This part closes the gear case in a robot vacuum's wheel arm and carries two gear pins. Coordinates in mm from the wheel's axle: u rearward, v up, w outward.

The case is PA6-GF30, and its rim lies at w 23 with a 1.6 wall. The rim's inner edge is the band round three circles at v 0: radius 15.1 at u −18.8, 13.3 at u −36.8 and 11.2 at u −51.8. Pilot holes for 2.2 screws are at (−2, 10), (−2, −10) and (−66, 4).

Both steel pins are 2.5 across. The one at u −36.8 is also held in the case's floor; its gear ends at w 22. The one at u −18.8 has no other support. Its gear ends at w 17.4 and pushes it sideways there with up to 25 N. Both pins end at w 24.9.

The wheel housing's wall stands at w 27.8. Grease inside, wet grit outside. We need 60,000 a year.

The pin at u −18.8 decides the shape, since only the cover holds it. A 2 mm plate would give it too short a grip, so a 6 mm boss reaches in to w 17.7, just clear of the gear. That makes the hole 7.2 mm deep, and 25 N over 2.5 × 7.2 mm is 1.4 MPa on average, a few times that at the mouth. The other pin has a second seat, so its boss stops at w 22.3 and grips 2.6 mm.

Both holes are 1% under the pin's size for a press fit. They are blind: a small pad outside each leaves 1.1 mm over the pin's end, so no water follows it in.

I mould the cover in PA6-GF30 like the case, so that both move alike with heat and moisture and the gear centres stay true. A rib 0.7 mm deep fits inside the case's wall with 0.15 mm of play and places the cover before the three screws clamp it. The highest pad is at w 26, clear of the housing.

The part in CadQuery (millimetres):

```python
"""Left arm cover."""

import math
import cadquery as cq

WALL = 2.0
DRAFT = 0.6
LEAD = 0.3
PIN_FIT = 0.99  # a small steel pin's hole in plastic, as a share of the pin; a plain pin is also shut in at both ends
SMALL_CLEAR = 2.4
SMALL_BOSS = 4.8
WHEEL_STAGES = ((12, 48, 0.5), (14, 46, 0.6), (13, 60, 0.8))  # pinion, wheel, module; the last wheel has inside teeth
U_SECOND = -(WHEEL_STAGES[2][1] - WHEEL_STAGES[2][0]) * WHEEL_STAGES[2][2] / 2
U_FIRST = U_SECOND - sum(WHEEL_STAGES[1][:2]) * WHEEL_STAGES[1][2] / 2
U_MOTOR = U_FIRST - sum(WHEEL_STAGES[0][:2]) * WHEEL_STAGES[0][2] / 2
ARM_RIM = 23
ARM_SCREWS = [(-2, 10), (-2, -10), (-66, 4)]
GEAR_PIN_D = 2.5
PIN_END = 24.9


def polar(r, angle, centre=(0, 0)):
    return (centre[0] + r * math.cos(math.radians(angle)), centre[1] + r * math.sin(math.radians(angle)))


def wrap(level, *circles):
    """The band round circles (x, y, r), which are given anticlockwise; one may be given twice."""
    pairs = list(zip(circles, circles[1:] + circles[:1]))
    ways = [math.degrees(math.atan2(b[1] - a[1], b[0] - a[0]) - math.acos((a[2] - b[2]) / math.dist(a[:2], b[:2]))) for a, b in pairs]
    band = cq.Workplane("XY", origin=(0, 0, level)).moveTo(*polar(circles[0][2], ways[-1], circles[0]))
    for k, (a, b) in enumerate(pairs):
        middle = ways[k - 1] + (ways[k] - ways[k - 1]) % 360 / 2
        band = band.threePointArc(polar(a[2], middle, a), polar(a[2], ways[k], a))
        band = band.lineTo(*polar(b[2], ways[k], b))
    return band.close()


def discs(d, centres, start, end):
    return cq.Workplane("XY", origin=(0, 0, start)).pushPoints(centres).circle(d / 2).extrude(end - start)


def post(d, u, foot, tip):
    """A round boss, d across at the tip."""
    return cq.Workplane("XY", origin=(u, 0, tip)).circle(d / 2).extrude(foot - tip, taper=-DRAFT)


def pin_hole(d, u, mouth, end):
    """A cored hole with a lead-in."""
    return (
        cq.Workplane("XZ", origin=(u, 0, 0))
        .polyline([(0, mouth), (d / 2 + LEAD, mouth), (d / 2, mouth + LEAD), (d / 2, end), (0, end)])
        .close()
        .revolve(360, (0, 0), (0, 1))
    )


def arm_case(grow, start, end):
    first, second = (U_FIRST, 0, 13.3 + grow), (U_SECOND, 0, 15.1 + grow)
    return wrap(start, second, first, (U_MOTOR, 0, 11.2 + grow), first).extrude(end - start)


pins = [(U_FIRST, 0), (U_SECOND, 0)]
rim = arm_case(-0.15, ARM_RIM - 0.7, ARM_RIM).cut(arm_case(-1.35, ARM_RIM - 0.7, ARM_RIM))
cover = (
    arm_case(1.6, ARM_RIM, ARM_RIM + WALL)
    .union(discs(SMALL_BOSS + 1.4, ARM_SCREWS, ARM_RIM, ARM_RIM + WALL))
    .union(rim)
    .union(discs(6, pins, ARM_RIM + WALL, ARM_RIM + 3))
    .union(post(6, U_FIRST, ARM_RIM, 22.3))
    .union(post(6, U_SECOND, ARM_RIM, 17.7))
    .cut(pin_hole(GEAR_PIN_D * PIN_FIT, U_FIRST, 22.3, PIN_END))
    .cut(pin_hole(GEAR_PIN_D * PIN_FIT, U_SECOND, 17.7, PIN_END))
    .cut(discs(SMALL_CLEAR, ARM_SCREWS, ARM_RIM, ARM_RIM + WALL))
)

result = cover
```
